A push button in a door chain's track has to sink straight, because it carries a catch that reaches 22.5 mm to one side. Design the bush that guides it.

Heights are from the track's front face. The track is 1.6 mm sheet with a 6.3 mm hole. At rest the button's 13 mm head has its underside at 11 mm. Below it comes a barrel, 6.32 mm across, down to 7 mm, then a 4.44 mm stem. The head must stop on the bush after 2.5 mm. A coil spring, 6 mm outside and 5 mm inside, sits round the stem under the barrel and is 6.2 mm long at rest. The spring draws the catch up with 3.7 N; the bush must stop it at −2.1 mm.

Thumbs press aslant, with up to 100 N. The button is stainless, the hall is damp, and the bush must never work loose. Yearly need: 100,000.

The button's stroke puts the bush's top at 8.5 mm, and the catch's stop puts its lower end at −2.1 mm. Using both ends as bearings holds the button at places 10.6 mm apart. With bores of 6.4 and 4.5 mm, the catch's nose can move only 0.07 / 10.6 × 22.5 = 0.15 mm.

The larger bore ends at 0.8 mm, on a floor that carries the spring. The 8 mm outside leaves a 0.8 mm wall and a shoulder that rests on the track.

A 6.2 mm spigot goes through the sheet and is riveted over to 7.5 mm across and 0.5 mm thick. That rim holds the bush in and is also the catch's stop.

Brass C260 takes the riveting without cracking and does not gall against a stainless button; nickel plating protects it from damp. Both bores are turned in one chucking, so that they line up.

CAD program (CadQuery, mm):

```python
"""Guide. A bush riveted into the track, whose face is z = 0. It holds the button at both its ends, so that the catch sinks level."""

import cadquery as cq

SHEET = 1.6
HEAD_Z = 11  # of the head's underside over the track's face
STROKE = 2.5
GUIDE_D, GUIDE_H = 8, HEAD_Z - STROKE
GUIDE_FLOOR, BARREL_BORE, STEM_BORE = 0.8, 6.4, 4.5
SPIGOT_D = 6.2
FLARE_D = 7.5
FLARE_H = 0.5
is_set = True

d = FLARE_D if is_set else SPIGOT_D
guide = (
    cq.Workplane("XY")
    .circle(GUIDE_D / 2)
    .extrude(GUIDE_H)
    .faces("<Z")
    .workplane()
    .circle(SPIGOT_D / 2)
    .extrude(SHEET)
    .faces("<Z")
    .workplane()
    .circle(d / 2)
    .extrude(FLARE_H * (FLARE_D ** 2 - STEM_BORE ** 2) / (d ** 2 - STEM_BORE ** 2))
    .faces(">Z")
    .workplane()
    .cboreHole(STEM_BORE, BARREL_BORE, GUIDE_H - GUIDE_FLOOR)
)

result = guide
```
